- Job: pivot for a sheet-metal door that swings 56 degrees about a fixed vertical housing at every tool change. Two identical pieces, one above and one below the door, make up the pivot.
- Housing: journal 104 mm across and 6.5 mm high, between the guard's flat top below and a lip 120 mm across above. The pieces go on from below before the guard closes the gap.
- Door: 2 mm stainless sheet with a 110.8 mm hole, held at mid-height of the gap.
- Side load: about 60 N at most. At the worst point of the swing the return spring pulls with 30 N, and the cam adds 30 x 81 / 84 = 29 N the same way.
- Warm coolant mist all day, and no greasing.
- Quantity: 600 a year.

A door edge of thin steel would scrape on the housing, and nobody will grease it. Acetal slides dry on steel, and a plain round section is quickly turned at 600 a year.

Each ring has a flange to carry the door's face and a sleeve to centre its hole. The height is 3.25 mm, half the gap, so two rings face to face fill it and need no screws. The flanges are 2 mm thick, which leaves 2.5 mm for the 2 mm door: 0.25 mm free on each face.

The sleeve is 110 mm across, 0.8 mm smaller than the door's hole. That is loose for a pivot, but the rings swell when warm and wet, and a tight door would not spring shut. The flange, 124 mm across, laps the sheet by 6.6 mm all round. The bore is 104.2 mm.

Pressure is no concern: 60 N / (110 x 2 mm) = 0.3 MPa.

CAD program (FreeCAD, mm):

```python
"""Door ring."""

import FreeCAD as App
import Part
from FreeCAD import Vector

STOUT_SHEET = 2
GUARD_H = 155
DOOR_RING_D, DOOR_RING_SLEEVE, DOOR_RING_T = 124, 110, 2  # acetal pivot rings
DOOR_PLAY = 0.25
DOOR_Z = GUARD_H + DOOR_RING_T + DOOR_PLAY
DOOR_TOP = DOOR_Z + STOUT_SHEET
LIP_Z = DOOR_TOP + DOOR_PLAY + DOOR_RING_T
HOUSING_FLANGE_D = 104


def turned(*profile):
    """Revolves points of (diameter, z) about the z axis."""
    points = [Vector(d / 2, 0, z) for d, z in profile]
    section = Part.Face(Part.makePolygon(points + points[:1]))
    return section.revolve(Vector(0, 0, 0), Vector(0, 0, 1), 360)


bore, high = HOUSING_FLANGE_D + 0.2, (LIP_Z - GUARD_H) / 2
ring = turned((bore, 0), (DOOR_RING_D, 0), (DOOR_RING_D, DOOR_RING_T), (DOOR_RING_SLEEVE, DOOR_RING_T), (DOOR_RING_SLEEVE, high), (bore, high))

result = ring
Part.show(result)
```
